- Carries controllers and circuit boards over a robot's lift motor, and comes out when the motor is changed.
- Datum: the rear left post; x right, y forward.
- M5 posts at (0, 0), (412, 0), (412, 58), (255, 58), (255, 210), (0, 210).
- Controller, 1.15 kg: M4 at (25, 158), (229, 158). Safety controller, 0.42 kg: M4 at (273, 27), (407, 27).
- Two boards centred at (65, 45) and (189, 45), with M3 at ±50, ±33.
- Two cable bars: M4 at x = 15 and 239, y = 93 and -2.
- Walls at x = -19 and 429, and at y = -18. A gear guard fills the corner beyond x = 268, y = 70, nearly up to the shell's roof; two screws hold it.
- The tray comes out through the roof's hatch, with the robot's top plate and the hatch's rear lid off. The turntable under the top plate has an arm over the controller, back to y = 164, unless it stands crosswise. The hatch is open from x = -17 to 427 and forward from y = -1, with corners of radius 25.
- The motor is 17 mm below.
- 300 a year.

The units weigh under 2 kg together, so what counts is fitting between the walls and coming out for the motor. A flat sheet does the first; the second takes more than the tray's own screws. I cut it from 2.5 mm aluminium 5052 by laser, without a bend.

Its outline follows the six posts at a distance of 9 mm. That makes an L, which leaves the corner free for the gear guard and clears the walls by 8 mm or more. A post at every corner means that no edge hangs free.

Nobody can hold a nut under the tray once it is in place. So each unit's screw or spacer meets a self-clinching nut pressed in from below: eight of M4 in 5.4 mm holes and eight of M3 in 4.2 mm holes. They hang 2 mm at most, and the studs of the cable bars' spacers 5.5 mm, which leaves 11.5 mm above the motor. Six screws release the tray, but it can't lift straight out: its rear edge lies 8 mm under the roof, and the gear guard leaves less than 4 mm to shift it forward. So the guard comes out first, once its two screws and its cable ties are off. Then the tray shifts 12 mm forward and lifts away through the hatch with its units on it. For this the turntable must stand crosswise, or its arm blocks the controller's way up. It is turned before the power goes off, because its brake holds it afterwards.

The part in build123d (millimetres):

```python
"""Tray. The origin lies 205 to the right of the rear left post and 532 in front of it, at the tray's underside."""

from functools import cache
from build123d import *

SIDES = (1, -1)  # right and left; front and rear
CLEAR = {3: 3.4, 4: 4.5, 5: 5.5, 6: 6.6, 8: 9, 10: 11}  # ISO 273 clearance holes


def both(*points):
    return [(s * x, y) for x, y in points for s in SIDES]


def four(x, y):
    return both((x, y), (x, -y))


CLINCH = {3: (4.2, 6.3, 1.5), 4: (5.4, 7.9, 2)}  # self-clinching nuts: hole, body, height
BOARD_HOLES = four(50, 33)
BOARDS_AT = [(-140, -487), (-16, -487)]  # safety board, input and output board
TRAY_T = 2.5
TRAY_RIM = 9
TRAY_POSTS = [(-205, -532), (207, -532), (207, -474), (50, -474), (50, -322), (-205, -322)]  # at its corners
TIE_BAR_SCREWS = both((112, 0))
TIE_BARS_AT = [(-78, -439), (-78, -534)]
CONTROLLER = (190, 110, 42, 1, 5)
SAFETY_UNIT = (120, 64, 36, 3, 6)
CONTROLLER_AT, SAFETY_UNIT_AT = (-78, -374), (135, -505)  # on the tray
UP = (Align.CENTER, Align.CENTER, Align.MIN)


def boss(d, z0, z1, points=((0, 0),), mode=Mode.ADD):
    with Locations(*[(x, y, z0) for x, y in points]):
        Cylinder(d / 2, z1 - z0, align=UP, mode=mode)


def holes(d, z0, z1, points=((0, 0),)):
    boss(d, z0, z1, points, Mode.SUBTRACT)


def ears(unit):
    return both((unit[0] / 2 + 7, 0))


def spots(place, points):
    """Where points of a placed piece lie on the floor plan."""
    return [tuple(round(v, 2) for v in (place * Pos(x, y)).position)[:2] for x, y in points]


BOARD_POSTS = [spot for at in BOARDS_AT for spot in spots(Pos(at), BOARD_HOLES)]
CONTROLLER_BOLTS = spots(Pos(CONTROLLER_AT), ears(CONTROLLER)) + spots(Pos(SAFETY_UNIT_AT), ears(SAFETY_UNIT))
TIE_BAR_POSTS = [spot for at in TIE_BARS_AT for spot in spots(Pos(at), TIE_BAR_SCREWS)]
TRAY_NUTS = CONTROLLER_BOLTS + TIE_BAR_POSTS


@cache
def make_tray():
    with BuildPart() as tray:
        with BuildSketch():
            Polygon(*TRAY_POSTS, align=None)
            offset(amount=TRAY_RIM)
        extrude(amount=TRAY_T)
        for d, points in ((CLEAR[5], TRAY_POSTS), (CLINCH[4][0], TRAY_NUTS), (CLINCH[3][0], BOARD_POSTS)):
            holes(d, 0, TRAY_T, points)
    return tray.part


result = make_tray()
```
